We need the piece that stands between the vertical axis's drive and the carriage of a measuring machine.

Take the carriage's milled seat as z = 0. The seat is 46 x 80 mm; the cast surface round it stands up to 4 mm higher. The drive housing has a flat side 30 mm wide, and its shaft lies 37 mm above that side. A belt pulley of 39.3 mm radius on the same shaft hangs beside the housing, over the cast surface, and must run free.

Two M8 screws come down through the housing into the carriage. They are 23 mm apart along the housing and 2 mm off the middle of its width. From 7 mm past the screw farther from the shaft, the housing is cut away for its motor, and its flat side is only 8 mm wide. The belt pulls the drive upward with up to 1.1 kN, tension and thrust together. The air is clean and dry. 60 a year.

The pulley reaches 39.3 mm from the shaft and the housing only 37 mm, so a housing set straight on the seat would drive the pulley into the carriage. A 10 mm block lifts the shaft to 47 mm. That leaves 7.7 mm over the seat's level and more than 3 mm over the raised casting.

The block is 30 x 56 mm, as wide as the housing, and lies inside the milled seat. Two 9 mm holes let the M8 screws pass, 2 mm off its middle to suit the housing. The housing is cut away over the block's last 9 mm, so the two meet on 1350 mm². At about 16 kN a screw, that area sees 24 MPa, which is little for 6061-T6.

Aluminium flat bar already has the thickness and the width. The part is sawn to 56 mm and drilled in a jig, with no milling.

The part in FreeCAD (millimetres):

```python
"""Drive foot, drawn in its place on the carriage: z counts from the crossbeam's centre, so the milled seat lies at z = 142."""

import FreeCAD as App
import Part
from FreeCAD import Vector

UP, RIGHT = Vector(0, 0, 1), Vector(1, 0, 0)


def seat(point, out, x):
    """A frame on a face: z points out of the work, the way a screw's head or a pad's back does."""
    return App.Placement(point, App.Rotation(x, out.cross(x), out, "ZXY"))


CLEAR = {3: 3.4, 4: 4.5, 5: 5.5, 6: 6.6, 8: 9, 10: 11, 12: 13.5}  # ISO 273, medium
PAD_WALL = (24, 42)
DRIVE_W = 74
DRIVE_T = 30
DRIVE_SIDE_SCREWS = [Vector(DRIVE_W / 2, y, -13) for y in (-32, -55)]
BEAM = 200
FRAME_OUT = BEAM / 2 + PAD_WALL[1]
DRIVE_FOOT = (DRIVE_T, 56, 10)
Z_DRIVE = seat(Vector(-12, -80, FRAME_OUT + DRIVE_FOOT[2] + DRIVE_W / 2), RIGHT, UP)

screws = [Z_DRIVE.multVec(p) for p in DRIVE_SIDE_SCREWS]
middle = sum(p.y for p in screws) / 2
foot = Part.makeBox(*DRIVE_FOOT, Vector(Z_DRIVE.Base.x - DRIVE_T, middle - DRIVE_FOOT[1] / 2, FRAME_OUT))
for p in screws:
    foot = foot.cut(Part.makeCylinder(CLEAR[8] / 2, DRIVE_FOOT[2] + 2, Vector(p.x, p.y, FRAME_OUT - 1)))

result = foot
Part.show(result)
```
